- Upright at a front corner of a robot's body frame, one on each side. It is welded to the floor at its foot and to a lengthwise top rail, 25.4 mm wide, whose underside is 444.6 mm higher.
- All heights are from the floor's top.
- Side panel: two M5 screws pass through from inside, at 145 and 335.
- Front cover: two 4.8 mm screws pass through from behind, at 110 and 160.
- An angle welded to the rear face, from 182 up to 233, holds one end of a water tank. This pillar's share is about 170 N, up to 520 N in a shock, 38 mm behind its middle.
- A 3 mm steel bulkhead between the two pillars is welded to the inner face, flush with the front, from 215 up to 415. It carries light electronics.
- Damp inside, 200 needed a year.

The load is small: 520 N x 38 mm is 20 N m. Square S235 tube of 25.4 x 2 mm has a modulus of about 1,270 mm³, so it sees about 16 MPa, and less than 20 even at a screw hole. The top rail's width sets the size more than strength does, since equal faces let panels lie flat across both.

The tube is sawn to 444.6 mm and drilled in a jig. All four holes are 5.5 mm and go through both walls, so long screws can pass and clamp the covers without threads in the thin wall.

Holes in the two directions cross on the same axis, so their heights must differ. The nearest pair, at 145 and 160, leaves 10 mm between the screws. The front cover's holes lie below the tank's angle, where a screwdriver can reach them from behind. Powder coat goes on after welding.

The part in build123d (millimetres):

```python
"""Front pillar. z is measured from the ground, and the floor's top lies at FLOOR_Z; x runs forward."""

from build123d import *

TUBE, TUBE_WALL, TUBE_CORNER = 25.4, 2, 1  # light square tube, and the radius inside its corners
CLEAR = {3: 3.4, 3.5: 4, 4: 4.5, 5: 5.5, 6: 6.6, 8: 9, 10: 11}  # clearance holes
FLOOR_Z = 455
FRAME_TOP = 925
QUARTER_BOSS_ZS = (600, 790)
NOSE_SCREW_ZS = (565, 615)


def oblong(width, height, radius=0, at=(0, 0)):
    """Sketch of a rectangle with round corners."""
    with BuildSketch() as sketch:
        with Locations(at):
            RectangleRounded(width, height, radius) if radius else Rectangle(width, height)
    return sketch.sketch


def discs(diameter, points=((0, 0),)):
    with BuildSketch() as sketch:
        with Locations(*points):
            Circle(diameter / 2)
    return sketch.sketch


def along_z(sketch, z0, z1, mode=Mode.ADD):
    """Extrudes an (x, y) sketch in the piece that is being built."""
    extrude(Plane.XY.offset(z0) * sketch, amount=z1 - z0, dir=(0, 0, 1), mode=mode)


def along_x(sketch, x0, x1, mode=Mode.ADD):
    """Extrudes a (y, z) sketch."""
    extrude(Plane.YZ.offset(x0) * sketch, amount=x1 - x0, dir=(1, 0, 0), mode=mode)


def along_y(sketch, y0, y1, mode=Mode.ADD):
    """Extrudes an (x, z) sketch."""
    extrude(Plane.XZ.offset(-y0) * sketch, amount=y1 - y0, dir=(0, 1, 0), mode=mode)


CUT = Mode.SUBTRACT


def box_tube(along, w, h, wall, start, end):
    """Adds a length of rectangular tube on one of the three axes."""
    along(oblong(w, h, wall + TUBE_CORNER), start, end)
    along(oblong(w - 2 * wall, h - 2 * wall, TUBE_CORNER), start, end, CUT)


side_holes = QUARTER_BOSS_ZS
end_holes = NOSE_SCREW_ZS
top = FRAME_TOP - TUBE

with BuildPart() as tube:
    box_tube(along_z, TUBE, TUBE, TUBE_WALL, FLOOR_Z, top)
    for along, heights in ((along_y, side_holes), (along_x, end_holes)):
        for z in heights:
            along(discs(CLEAR[5], [(0, z)]), -TUBE, TUBE, CUT)

result = tube.part
```
